We need a small carrier for a delivery robot's key switch and charging socket, 50 a year. Both are 22 mm panel units, and they have to sit sunk behind a 10 mm end plate so that stair edges cannot strike them.

Take the left M4 thread in that plate's inner face as zero. The second thread is 112 mm to the right at the same height. The socket's centre is at 32 mm and the switch's at 80 mm, both on that line. The plate is open behind them from 8 to 105 mm, from below up to 19 mm above the line.

Watch the sliding chassis arm. Its end, from 12 to 2 mm left of zero and from 7 to 47 mm above the line, comes within 3 mm of the plate.

Allow for a hand pushing or pulling a plug with 100 N. Damp, some road dirt.

A flat piece does this job: 3 mm sheet of 5052-H32, laser cut, tumbled and anodised. It measures 126 x 41 mm, enough to take both screws and to lap 3 mm over the top of the plate's opening.

The two 22.3 mm holes take the panel units, and two 4.5 mm holes the M4 screws. The weakest section runs through a 22.3 mm hole, where 18.7 mm of height is left. A 100 N pull there bends it with 100 x 32 x 80/112 = 2,290 N mm, which gives about 82 MPa. The sheet yields at roughly 190.

The arm's end comes to exactly the panel's thickness from the plate, so the two would touch. The upper left corner is therefore cut away with 1.5 mm of room beside and below the arm. The left screw keeps its seat.

CAD program (build123d, mm):

```python
"""Switch panel.

The left M4 thread, zero in the brief, lies here at x = -150, z = 189.
The end plate's inner face is y = 0; seen facing it, x runs right and z up.
"""

from build123d import *

SHEET = 3
THICK = 10
CLEAR = {3: 3.4, 4: 4.5, 5: 5.5, 6: 6.6, 8: 9}
FRAME_X = 190
RAIL_Z = 216
RAIL_H = 28
ARM_H = 40
PANEL_HOLE = 22.3
SWITCH_AT = (-70, 189)
CHARGE_AT = (-118, 189)
SWITCH_SCREWS = [(-150, 189), (-38, 189)]
X = Vector(1, 0, 0)
Y = Vector(0, 1, 0)
UNDER = (Align.CENTER, Align.CENTER, Align.MAX)
CUT = Mode.SUBTRACT
RAIL_X = FRAME_X - RAIL_H


def at(point, way, across=None):
    """A place whose z points along way."""
    return Plane(origin=point, x_dir=across or (Y if abs(way.X) > 0.9 else X), z_dir=way).location


def holes(mouths, out, d, depth):
    """Holes into a face that looks along out."""
    with Locations(*(at(mouth, out) for mouth in mouths)):
        Cylinder(d / 2, depth, align=UNDER, mode=CUT)


def outline(points, radius=0):
    area = sum(a[0] * b[1] - a[1] * b[0] for a, b in zip(points, [*points[1:], points[0]]))
    with BuildSketch() as sketch:
        Polygon(*(points if area > 0 else points[::-1]), align=None)
        if radius:
            fillet(sketch.vertices(), radius)
    return sketch.sketch


def panel(u, v, radius=0):
    return outline([(u[0], v[0]), (u[1], v[0]), (u[1], v[1]), (u[0], v[1])], radius)


def pad(sketch, axis, low, high, mode=Mode.ADD):
    """Extrudes a sketch between two values along X, Y or Z."""
    plane = Plane.YZ.offset(low) if axis is X else Plane.XZ.offset(-low) if axis is Y else Plane.XY.offset(low)
    extrude(plane * sketch, high - low, dir=axis, mode=mode)


ARM_ROOM = 1.5  # round the end of the slide arm, at the shortest wheelbase

(left, z), (right, _) = SWITCH_SCREWS
with BuildPart() as plate:
    pad(panel((left - 7, right + 7), (z - 19, z + 22), 3), Y, -SHEET, 0)
    pad(panel((-RAIL_X, THICK - RAIL_X + ARM_ROOM), (RAIL_Z - ARM_H / 2 - ARM_ROOM, RAIL_Z), ARM_ROOM), Y, -SHEET, 0, CUT)
    holes([(x, 0, z) for x, z in (SWITCH_AT, CHARGE_AT)], Y, PANEL_HOLE, SHEET)
    holes([(x, 0, z) for x, z in SWITCH_SCREWS], Y, CLEAR[4], SHEET)

result = plate.part
```
